A strapped battery must not slide on the smooth deck of a quadcopter, nor rest on screw heads. Design the layer between them. Sizes in mm; x runs to the tail, y = 0 is the centre line.

- Deck: 41 wide from x = -88 to 8, then narrowing to 30 at x = 21.
- Keep open: 19 hexagonal holes, 8 across flats, in rows at y = 0, ±6.25 and ±12.5. The rows hold 5, 4 and 3 holes at 20.5 pitch and start at x = -78.5, -68.25 and -58. Also two strap slots, x = 16 to 50.5, |y| = 2.5 to 11.
- Screw heads 5.7 in diameter and 1.65 high at (-25, ±15.5).
- A camera mount ends at x = -89.7 on the centre line and reaches x = -82.5 at y = ±14.
- Battery up to 650 g, pressing with 38 N.
- Rain, sun and grit. 500 a year.

Grip and weather ask for rubber, and EPDM stands sun and rain. I take adhesive-backed sheet 2.5 mm thick, which keeps the battery 0.85 mm above the 1.65 mm screw heads.

A laser cuts the outline and all the openings in one setting, so 500 a year need no cutting die. The hexagons and strap slots repeat the deck's own. The pad runs from x = -80, where the first hexagon opens its front edge, to 49 and follows the deck's edges. Its front edge slants back on both sides, which keeps it clear of the camera mount. At x = -25 the sides are notched, so a key still reaches the two screws with the pad in place. The notches open into the hexagons beside them and leave a neck only 4.5 mm wide on the centre line, so the pad must be laid without stretching it.

Before cutting, the laser engraves the top with crossed lines at ±45°, 2 mm apart, 0.15 mm wide and 0.3 mm deep. They roughen the face under the battery and leave 2.2 mm of rubber whole.

The part in CadQuery (millimetres):

```python
"""Battery pad."""

import math
import cadquery as cq

PAD_T = 2.5
DECK_SIDE = [(8, 20.5, 8), (21, 15, 8)]
CELL_AF, CELL_R, CELL_X, CELL_COUNT = 8, 1.1, -78.5, 5  # first cell and count on the centre line
CELL_PITCH_X, CELL_PITCH_Y = 20.5, 12.5  # a staggered row lies between each two
STRAP_SLOT = [(16, 2.5, CELL_R), (50.5, 2.5, CELL_R), (50.5, 11, CELL_R), (45.5, 9.5, 4), (22, 9.5, 4), (16, 11.5, CELL_R)]
PAD_FRONT = [(-82, 0, 0), (-71.5, 20.5, 1), (-38.5, 20.5, 0.5), (-41, 15.5, 0), (-35, 13.5, 0), (-32.5, 14, 1), (-29.5, 9, 0)]
PAD_NOTCH = [(-25, 9, 0), (-22, 14, 1), (-19.5, 13.5, 0), (-13.5, 15.5, 0), (-15.5, 20.5, 0.5)]
PAD_END = [(49, DECK_SIDE[-1][1], 1)]
GRAIN_PITCH, GRAIN_W, GRAIN_DEPTH, GRAIN_ANGLE, GRAIN_LINES = 2, 0.15, 0.3, 45, 71
SIDES = (-1, 1)


def both_halves(half):
    return half + [(x, -y, r) for x, y, r in reversed(half) if y]


def profile(corners):
    """A closed wire through corners (x, y, radius)."""
    path = cq.Workplane("XY")
    for i, (x, y, r) in enumerate(corners):
        corner = cq.Vector(x, y)
        back = (cq.Vector(corners[i - 1][:2]) - corner).normalized()
        ahead = (cq.Vector(corners[(i + 1) % len(corners)][:2]) - corner).normalized()
        half_angle = back.getAngle(ahead) / 2
        setback = r / math.tan(half_angle)
        start = corner + back * setback
        path = path.lineTo(start.x, start.y) if i else path.moveTo(start.x, start.y)
        if r:
            middle = corner + (back + ahead).normalized() * (r / math.sin(half_angle) - r)
            end = corner + ahead * setback
            path = path.threePointArc((middle.x, middle.y), (end.x, end.y))
    return path.close()


CELLS = [(CELL_X + (k + abs(row) / 2) * CELL_PITCH_X, row * CELL_PITCH_Y / 2) for row in range(-2, 3) for k in range(CELL_COUNT - abs(row))]

# The honeycomb and the two strap slots, which the deck and the pad share
honeycomb = (
    cq.Workplane("XY")
    .pushPoints(CELLS)
    .polygon(6, 2 * CELL_AF / math.sqrt(3))
    .extrude(PAD_T)
    .edges("|Z")
    .fillet(CELL_R)
)
strap_slot = profile(STRAP_SLOT).extrude(PAD_T)

pad = (
    profile(both_halves(PAD_FRONT + PAD_NOTCH + DECK_SIDE + PAD_END))
    .extrude(PAD_T)
    .cut(honeycomb)
    .cut(strap_slot)
    .cut(strap_slot.mirror("XZ"))
)

grain = (
    cq.Workplane("XY", origin=(0, 0, PAD_T - GRAIN_DEPTH))
    .rarray(GRAIN_PITCH, 1, GRAIN_LINES, 1)
    .rect(GRAIN_W, GRAIN_LINES * GRAIN_PITCH)
    .extrude(PAD_T)
)
for side in SIDES:
    pad = pad.cut(grain.rotate((0, 0, 0), (0, 0, 1), side * GRAIN_ANGLE))

result = pad
```
